This rod links the steering rack to one front wheel and sets that wheel's toe. It screws into two bought ball joints whose centres are 191 mm apart.

Each joint has an M14 × 1.5 female thread, 27 mm deep, that opens 46 mm from its ball centre. The inner joint is right-hand and the outer left-hand. A 7 mm thin nut locks each.

A mechanic must be able to set the toe with both joints in place, by several millimetres either way. If a wheel stands against a kerb, the rack's whole peak force of 5.8 kN goes through one rod, in push or pull. The rod sits behind the wheel in spray and salt. Yearly need: 400.

With opposite threads at its ends, turning the rod moves both joints apart or together. One turn changes the length by two pitches, 3 mm.

The rod is 141 mm long, so each end enters its joint by 21 mm of the 27 available. The threads are 33 mm long. Past the 7 mm nut, 5 mm remain for shortening at each end.

C45 bar is turned to 18 mm in the middle and 14 mm at the ends. The thread root, about 116 mm², sees 5,800 / 116 = 50 MPa. A 5 mm cross hole in the middle takes a tommy bar. It sits in the 18 mm part, where about 165 mm² remain, so it is not the weakest section.

Zinc plating protects the threads without filling them as paint would.

The part in build123d (millimetres):

```python
"""Tie rod."""

import math
from build123d import *

FRONT_Y = -555
KINGPIN_X = 346
STEER_IN = 26
STEER_BACK = 94
RACK_Y = FRONT_Y + 75
RACK_BALL_X = 130
TIE_D = 14
TIE_REACH = 46
TIE_ENTRY = 21
TIE_L = math.hypot(KINGPIN_X - STEER_IN - RACK_BALL_X, FRONT_Y + STEER_BACK - RACK_Y)
X = Vector(1, 0, 0)
Z = Vector(0, 0, 1)
CUT, ON_FLOOR = Mode.SUBTRACT, (Align.CENTER, Align.CENTER, Align.MIN)


def at(point, z=Z, x=None):
    """The place whose z axis, and x axis if given, point these ways."""
    return Plane(origin=Vector(point), x_dir=x, z_dir=z).location


def pin(d, length, start, way, mode=Mode.ADD):
    with Locations(at(start, way)):
        Cylinder(d / 2, length, align=ON_FLOOR, mode=mode)


def outline(points, plane=Plane.XY):
    """A face through points (u, v) or (u, v, corner radius)."""
    face = Face(Wire.make_polygon([p[:2] for p in points]))
    for u, v, r in (p for p in points if len(p) > 2):
        face = face.fillet_2d(r, [min(face.vertices(), key=lambda q: math.hypot(q.X - u, q.Y - v))])
    return plane * (face if face.normal_at().Z > 0 else -face)


def spun(points, mode=Mode.ADD):
    """Revolves points (radius, z) about z."""
    revolve(outline(points, Plane.XZ), Axis.Z, mode=mode)


def stepped(start, *steps, bore=False, lead=0.5):
    """The line (radius, z) of a shaft or bore made of steps (diameter, end), with a lead-in on each outside corner."""
    out, way = [], -1 if bore else 1
    for k, (d, end) in enumerate(steps):
        stands = lambda j: not 0 <= j < len(steps) or way * (d - steps[j][0]) > 2 * lead
        out += [(d / 2 - way * lead, start), (d / 2, start + lead)] if stands(k - 1) else [(d / 2, start)]
        out += [(d / 2, end - lead), (d / 2 - way * lead, end)] if stands(k + 1) else [(d / 2, end)]
        start = end
    return out


def turned(outside, inside=None):
    spun(outside + (inside[::-1] if inside else [(0, outside[-1][1]), (0, outside[0][1])]))


TIE_HALF = TIE_L / 2 - TIE_REACH + TIE_ENTRY
TIE_THREAD = TIE_ENTRY + 12
TIE_ROD = stepped(-TIE_HALF, (TIE_D, TIE_THREAD + 4 - TIE_HALF), (18, TIE_HALF - TIE_THREAD - 4), (TIE_D, TIE_HALF), lead=1)

with BuildPart() as p:
    turned(TIE_ROD)
    pin(5, 20, -10 * X, X, CUT)  # for a tommy bar: the outer thread is left-handed, so a turn sets the length by 3

result = p.part
```
